Two belt drives in a filling machine are tightened by shifting the idler wheel along a slot. We need the piece behind the wall that the wheel's screw pulls against.

Datum: the slot's middle, on the wall's rear face. The slot is 17.5 x 5.5 mm, so the screw moves 6.25 mm each way. The wheel's M5 screw comes through it and ends 9 mm behind the wall on one drive and 12 mm on the other. An end wall stands 30 mm away on one and 31 mm on the other. Through it comes an M4 adjusting screw, parallel to the slot and 7 mm behind the wall, which reaches about 15 mm past the end wall. It draws the piece outward against a belt pull of 120 N. The room is 17 mm wide and runs 15.7 mm inward from the datum. Dry, indoors. 600 a year.

The piece is a nut for two screws at right angles, so a sawn length of 6061 flat bar with two threads does it: 30 x 15 x 12 mm.

The width leaves 1 mm each side in the 17 mm room. The M5 thread goes right through the 12 mm, so both screw lengths find full depth. The bar reaches 23 mm toward the end wall. At the nearer wall that leaves 7 mm, and 0.75 mm when the slider is drawn fully out. It reaches 7 mm the other way, or 13.25 mm at the inner end of its travel, inside the 15.7 allowed.

The M4 thread is 15 mm deep from the end face, 7 mm below the top. The adjusting screw can therefore run in as the slider comes toward it, and its hole still stops about 4 mm short of the M5 thread.

CAD program (FreeCAD, mm):

```python
"""Idler slider. The nut of the idler's screw; it lies under z = 0, and its jack screw comes from -x."""

import FreeCAD as App
import Part
from FreeCAD import Vector

PITCH = {3: 0.5, 4: 0.7, 5: 0.8, 6: 1.0}  # ISO metric coarse
SLIDER_W, SLIDER_T, SLIDER_ENDS, JACK_H, JACK_THREAD = 15, 12, (-23, 7), -7, 15  # a jack screw draws each idler's slider back
UP = Vector(0, 0, 1)
LEFT = Vector(-1, 0, 0)


def drill(shape, spot, out, d, depth):
    return shape.cut(Part.makeCylinder(d / 2, depth, spot, -out))


def tap(shape, spot, out, size, depth):
    """A blind thread over its tapping hole."""
    shape = drill(shape, spot, out, size - PITCH[size], depth + 2 * PITCH[size])
    return drill(shape, spot, out, size, depth)


slider = Part.makeBox(SLIDER_ENDS[1] - SLIDER_ENDS[0], SLIDER_W, SLIDER_T,
                      Vector(SLIDER_ENDS[0], -SLIDER_W / 2, -SLIDER_T))
slider = drill(slider, Vector(0, 0, 0), UP, 5, SLIDER_T)
slider = tap(slider, Vector(SLIDER_ENDS[0], 0, JACK_H), LEFT, 4, JACK_THREAD)

result = slider
Part.show(result)
```
